Datum: the gripper servo's axis; x toward the fingertips, in mm.
- Swings the left finger of a small gripper and turns a mating gear that swings the right one.
- Finger: M3 pivot 28 from the axis. This arm swings from 2° to 68° outward from x.
- Mating gear: 14 teeth, module 1.5, 20° pressure angle, 21 away. One of its tooth spaces lies on the line of its own arm, which mirrors this one.
- A plain link, 6.5 wide, swings parallel to the arm in the same plane. Its pivot is 14.5 ahead and 6.5 toward the mating gear.
- Servo horn: hub 7.2 across, arm 1.5 thick, 16 long and 3.4 wide at the tip, held by a 2 mm screw from below.
- Torque: 0.18 N m stalled, half of it for each finger.
- 100 a year.

Gear and finger arm are one piece, so no joint between them can slip. The gear matches its mate with a pitch of 14 teeth, module 1.5, and one tooth position on the arm's line. The three teeth at the arm's root are left out, since they never mesh, and 11 remain. The teeth are thinned for 0.3 mm of backlash in the pair, which allows for printing errors.

The arm is 6.5 mm wide. In the closed position the plain link's centre line is 7.0 mm away, so 0.5 mm remains between them.

The piece is 4 mm thick. The horn lies in a pocket of its own shape over a 1.8 mm floor, which the screw clamps. Half the stall torque loads a tooth with 0.09/0.0105 = 8.6 N, about 10 MPa at its root if it bears at the tip. PLA takes that when printed flat and solid. The finger's pivot is drilled to 3.1 mm.

CAD program (FreeCAD, mm):

```python
"""Drive gear."""

import math

import FreeCAD as App
import Part
from FreeCAD import Vector

PIVOT_HOLE = 3.1  # drilled out after printing
CLEAR_20 = 2.4
PUSH_PLAY = 0.1  # all round a horn, bearing or pilot that is pushed home
MOUTH = 0.3
HORN_HUB_D = 7.2
HORN_REACH = 16
HORN_FLOOR = 1.8  # printed floor under the head of a horn's screw
GEAR_MODULE, GEAR_TEETH, BACKLASH = 1.5, 14, 0.3
LINK_L, LINK_W, LINK_T = 28, 6.5, 4


def polar(r, angle):
    return Vector(r * math.cos(math.radians(angle)), r * math.sin(math.radians(angle)), 0)


def bar(length, start_r, end_r):
    """A bar along x from the origin, flat at the start and round at the end."""
    a, b = Vector(0, -start_r, 0), Vector(length, -end_r, 0)
    c, d = Vector(length, end_r, 0), Vector(0, start_r, 0)
    wire = Part.Wire([
        Part.LineSegment(a, b).toShape(),
        Part.Arc(b, Vector(length + end_r, 0, 0), c).toShape(),
        Part.LineSegment(c, d).toShape(),
        Part.LineSegment(d, a).toShape(),
    ])
    return Part.Face(wire).extrude(Vector(0, 0, LINK_T))


def mouths(shape, *diameters):
    """The rims of the holes of those diameters."""
    return [e for e in shape.Edges if isinstance(e.Curve, Part.Circle)
            and any(abs(2 * e.Curve.Radius - d) < 0.01 for d in diameters)]


def horn(play=0):
    hub = Part.makeCylinder(HORN_HUB_D / 2 + play, LINK_T)
    tip = HORN_REACH - 1.7
    return hub.fuse(bar(tip, 2.6 + play, 1.7 + play)).removeSplitter()


def gear_link(phase):
    """An involute gear, 20 degrees, with the link along x; phase is in tooth pitches."""
    pitch_r = GEAR_MODULE * GEAR_TEETH / 2
    base_r, tip_r, root_r = pitch_r * math.cos(math.radians(20)), pitch_r + GEAR_MODULE, pitch_r - 1.25 * GEAR_MODULE

    def involute(r):
        a = math.acos(base_r / r)
        return math.degrees(math.tan(a) - a)

    def half(r):
        return 90 / GEAR_TEETH - math.degrees(BACKLASH / 4 / pitch_r) + involute(pitch_r) - involute(r)

    radii = [base_r + (tip_r - base_r) * k / 4 for k in range(5)]
    flanks = []
    for s in (-1, 1):
        curve = Part.BSplineCurve()
        curve.interpolate([polar(r, s * half(r)) for r in radii])
        flanks.append(curve.toShape())
    tip = Part.LineSegment(polar(tip_r, -half(tip_r)), polar(tip_r, half(tip_r))).toShape()
    root = Part.makePolygon([
        polar(base_r, half(base_r)),
        polar(root_r - 0.5, half(base_r)),
        polar(root_r - 0.5, -half(base_r)),
        polar(base_r, -half(base_r)),
    ])
    tooth = Part.Face(Part.Wire([flanks[0], tip, flanks[1], *root.Edges])).extrude(Vector(0, 0, LINK_T))

    parts = [bar(LINK_L, LINK_W / 2, LINK_W / 2)]
    for k in range(GEAR_TEETH):
        angle = (k + phase) * 360 / GEAR_TEETH
        if 28 < angle < 332:
            parts.append(tooth.rotated(Vector(0, 0, 0), Vector(0, 0, 1), angle))
    body = Part.makeCylinder(root_r, LINK_T).multiFuse(parts).removeSplitter()
    return body.cut(Part.makeCylinder(PIVOT_HOLE / 2, LINK_T, Vector(LINK_L, 0, 0)))


gear = gear_link(0)
gear = gear.cut(horn(PUSH_PLAY).translated(Vector(0, 0, HORN_FLOOR)))
gear = gear.cut(Part.makeCylinder(CLEAR_20 / 2, LINK_T))
gear = gear.makeChamfer(MOUTH, mouths(gear, PIVOT_HOLE, CLEAR_20))

result = gear
Part.show(result)
```
